A light upright surface ends the right wing of a small aircraft and gives it direction in flight. It also closes the wing's open end. Datum: x from the centreline, station s behind the nose, z from the chord plane.

- Wing end at x 612: section from s 426 to 530.5, 12.7 mm thick. The fixed wing reaches back to s 486 and is glued. Behind it the elevon turns ±25°, its end 2 mm inboard of the winglet at rest; it must stay free of glue.
- Two tubes stick out of the wing. The 8 mm wing spar ends at x 624.4, s 463, z 2.2, swept 28.5°. The 6 mm elevon tube ends at x 623.6, s 494, z 0.8, swept 21.7°. The winglet is pushed on along the elevon tube.
- A lower fin is glued on at z −6, where the section runs from s 422 to 528, 8.3 mm thick. Its tenon, 11 × 2.6 mm, rises to z 3 at x 627.4, s 479.
- Nothing may pass x 700.
- Side load: 3 N at 25 m/s.
- 100 a year.

Every gram here sits at the far end of the wing, and the load is only 3 N. So I make it in PLA with a hollow from z 9 to 76, filament-printed standing on the flat face that takes the fin. Beside that face the underside of the wing's section juts out 10 to 14 mm, 1 to 6 mm above the bed, and needs support.

The blade rises to z 88 and leans outward to x 697, inside the limit. Its chord shrinks from 110 mm near the foot to 26 mm. The wing's upper surface sweeps up into it over 18 mm, which avoids a sharp inner corner.

Both tube ends enter sockets cut along the elevon tube's direction, because that is how the piece goes on. The wing spar lies 6.8° off that line, so its socket is 2 mm wider fore and aft. The sockets have flat roofs that print as bridges.

The fin's slot is 0.2 mm larger than the tenon and runs up into the hollow.

CAD program (FreeCAD, mm):

```python
"""Right winglet. x runs outboard from the centreline, z up from the chord plane, and station s lies at y = -s."""

import math
import FreeCAD as App
import Part
from FreeCAD import Vector

LINES = [
    (0, -4, 607, 42, 7.5),
    (15, 0.5, 597, 41.5, 7.4),
    (30, 12, 562, 39.8, 7),
    (40, 27, 529, 36.8, 6.4),
    (50, 47, 494, 31.8, 5.5),
    (60, 69, 464, 27.4, 4.8),
    (70, 88, 441, 24, 4.3),
    (85, 107.5, 415, 20, 3.8),
    (100, 121.5, 398, 17.3, 3.5),
    (130, 143, 378, 14.2, 3.2),
    (160, 161, 369, 12.4, 3),
    (180, 173, 367, 11.6, 2.9),
    (200, 184.5, 368.5, 11.1, 2.8),
    (232.5, 203.5, 379.5, 10.5, 2.7),
]
TIP = (612, 426, 530.5, 6.2, 1.6)  # the outer wing runs straight from the last row to this one
REFLEX = 0.85  # the camber line crosses the chord here
TRAILING = 0.9  # thickness of the trailing edge, two beads
SKIN = 0.9
FIT = 0.3  # sockets over their tubes
GLUE = 0.1
FAR = 800  # reaches past the whole aircraft
JOINT = LINES[-1][0]
TUBE_8 = (8, 6)
TUBE_6 = (6, 4)
SPAR_S = 250
SPAR_Z = 2.2
SPAR_SWEEP = 28.5
SPAR_OUT = 446
ELEVON_OUT = TIP[0]
ELEVON_CHORD = 38.5
HORN_X, HINGE_Z = 395, 0.8
HINGE_SPAR_END = 246
BLADE = [
    (-45, 623.5, 391, 402, 2),
    (-36, 624.3, 396, 427, 4.5),
    (-20, 625.6, 409.5, 474, 6.5),
    (-6, 626.5, 422, 528, 8),
    (2, 627, 429, 539, 8.5),
    (12, 629.7, 438, 540.3, 9),
    (25, 637, 448.5, 542.5, 9.5),
    (45, 654.3, 472, 548, 8.5),
    (70, 678.3, 504.5, 556, 6),
    (84, 691.8, 521.5, 560, 4),
    (88, 695.7, 531.5, 557.5, 2.6),
]
FIN_SEAM, FIN_TENON = -6, (627.4, 479, 11, 2.6)  # tenon: x, station, length, thickness
BLADE_HOLLOW = (9, 76)
FAIRING_R, FAIRING_W = 19, 18  # the wing's upper surface sweeps up into the winglet


def faired(rows, at):
    """The row at a place between the given rows, on a fair curve through them."""
    keys = [row[0] for row in rows]
    k = min(max(sum(key <= at for key in keys) - 1, 0), len(rows) - 2)

    def slope(i, c):
        a, b = max(i - 1, 0), min(i + 1, len(rows) - 1)
        if i in (a, b):
            return (rows[b][c] - rows[a][c]) / (keys[b] - keys[a])
        before, after = keys[i] - keys[a], keys[b] - keys[i]
        return ((rows[i][c] - rows[a][c]) / before * after + (rows[b][c] - rows[i][c]) / after * before) / (before + after)

    h = keys[k + 1] - keys[k]
    t = (at - keys[k]) / h
    return [(1 + 2 * t) * (1 - t) ** 2 * rows[k][c] + t * t * (3 - 2 * t) * rows[k + 1][c] + h * t * (1 - t) * ((1 - t) * slope(k, c) - t * slope(k + 1, c)) for c in range(1, len(rows[0]))]


def outer_row(x):
    return [a + (b - a) * (x - JOINT) / (TIP[0] - JOINT) for a, b in zip(LINES[-1], TIP)]


def row(x):
    """Leading edge, trailing edge, half thickness and camber at x."""
    if abs(x) >= JOINT:
        return outer_row(abs(x))[1:]
    return faired([(-LINES[1][0], *LINES[1][1:]), *LINES, outer_row(JOINT + 5)], abs(x))


def thickness_form(u):
    """Half thickness along the chord, 1 at its greatest."""
    return math.sqrt(u) * (1 - u) * math.sqrt(27) / 2


def surface(x, s, side=1):
    """Height of the upper (1) or lower (-1) surface."""
    lead, trail, half, camber = row(x)
    u = min(max((s - lead) / (trail - lead), 0), 1)
    return camber * u * (1 - u) * (REFLEX - u) / 0.115 + side * (half * thickness_form(u) + TRAILING / 2 * u)


def spread(count):
    """Fractions of the chord, close together at the nose."""
    return [(k / count) ** 2 for k in range(count + 1)]


def closed_section(points):
    """One curve from the trailing edge round the nose and back, closed by the blunt edge."""
    curve = Part.BSplineCurve()
    curve.interpolate(Points=points, Parameters=[float(k) for k in range(len(points))])
    return Part.Wire([curve.toShape(), Part.LineSegment(points[-1], points[0]).toShape()])


def loft(sections):
    """A smooth solid through the sections."""
    return Part.makeLoft(sections, True, False, False, 8)


def aerofoil(x, rise=0):
    """The outer section at x, its crest raised by rise."""
    lead, trail = row(x)[:2]
    stations = [lead + (trail - lead) * u for u in spread(16)]
    points = [Vector(x, -s, surface(x, s, 1) + rise * thickness_form((s - lead) / (trail - lead))) for s in stations[::-1]]
    points += [Vector(x, -s, surface(x, s, -1)) for s in stations[1:]]
    return closed_section(points)


def blade(z0, z1, depth=0):
    """Winglet and fin between two heights, or the room inside them."""
    sections = []
    for k in range(15):
        z = z0 + (z1 - z0) * k / 14
        x, lead, trail, thick = faired(BLADE, z)
        lead, trail, half = lead + 4.5 * depth, trail - 20 * depth, thick / 2 - 1.6 * depth
        flank = [(half * thickness_form(u) + (TRAILING + depth) / 2 * u, lead + (trail - lead) * u) for u in spread(7)]
        points = [Vector(x + w, -s, z) for w, s in flank[::-1]] + [Vector(x - w, -s, z) for w, s in flank[1:]]
        sections.append(closed_section(points))
    return loft(sections)


def point(x, s, z=0):
    return Vector(x, -s, z)


def about(middle, size):
    return middle - size / 2, middle + size / 2


def slide_frame(s, z):
    """A frame on the wing joint with X along the wing spar, outboard."""
    return App.Placement(point(JOINT, s, z), App.Rotation(Vector(0, 0, 1), -SPAR_SWEEP))


HINGE_SWEEP = math.degrees(math.atan((TIP[2] - LINES[-1][2]) / (TIP[0] - JOINT)))


def hinge_frame():
    s = row(HORN_X)[1] - ELEVON_CHORD / math.cos(math.radians(HINGE_SWEEP))
    return App.Placement(point(HORN_X, s, HINGE_Z), App.Rotation(Vector(0, 0, 1), -HINGE_SWEEP))


HINGE = hinge_frame()
SPAR = slide_frame(SPAR_S, SPAR_Z)


def block(x, y, z):
    """A box between the given ranges."""
    return Part.makeBox(x[1] - x[0], y[1] - y[0], z[1] - z[0], Vector(x[0], y[0], z[0]))


def fin_tenon(top, grow=0):
    x, s, length, thick = FIN_TENON
    return block(about(x, thick + grow), about(-s, length + grow), (FIN_SEAM - 1, top))


def tube_socket(x, y, z, d, play):
    """Room for a tube that ends at x in the hinge frame."""
    width, height = d + FIT + play, d + FIT
    socket = block((x - 30, x), about(y, width), about(z, height))
    # its flat roof prints as a bridge
    lower = [e for e in socket.Edges if e.CenterOfMass.z < z - height / 2 + 0.01 and abs(e.CenterOfMass.y - y) > 1]
    return socket.makeFillet(d / 2, lower).transformed(HINGE.toMatrix())


def make_right_winglet():
    winglet = loft([aerofoil(ELEVON_OUT + x, FAIRING_R - math.sqrt(FAIRING_R ** 2 - x ** 2)) for x in range(0, FAIRING_W + 1, 3)])
    middle = [Vector(x, 0, z) for z, x, *_ in BLADE[2:7]]
    corners = [*middle, Vector(FAR, 0, middle[-1].z), Vector(FAR, 0, middle[0].z), middle[0]]
    winglet = winglet.cut(Part.Face(Part.makePolygon(corners)).extrude(Vector(0, -FAR, 0)))
    winglet = winglet.fuse(blade(FIN_SEAM, BLADE[-1][0])).removeSplitter()
    winglet = winglet.cut(blade(*BLADE_HOLLOW, SKIN))
    winglet = winglet.cut(fin_tenon(BLADE_HOLLOW[0] + 0.5, 2 * GLUE))
    end = HINGE.inverse().multVec(SPAR.multVec(Vector(SPAR_OUT, 0, 0)))
    winglet = winglet.cut(tube_socket(end.x + 1, end.y + 1, end.z, TUBE_8[0], 2))
    return winglet.cut(tube_socket(HINGE_SPAR_END + 0.5, 0, 0, TUBE_6[0], 0))


result = make_right_winglet()
Part.show(result)
```
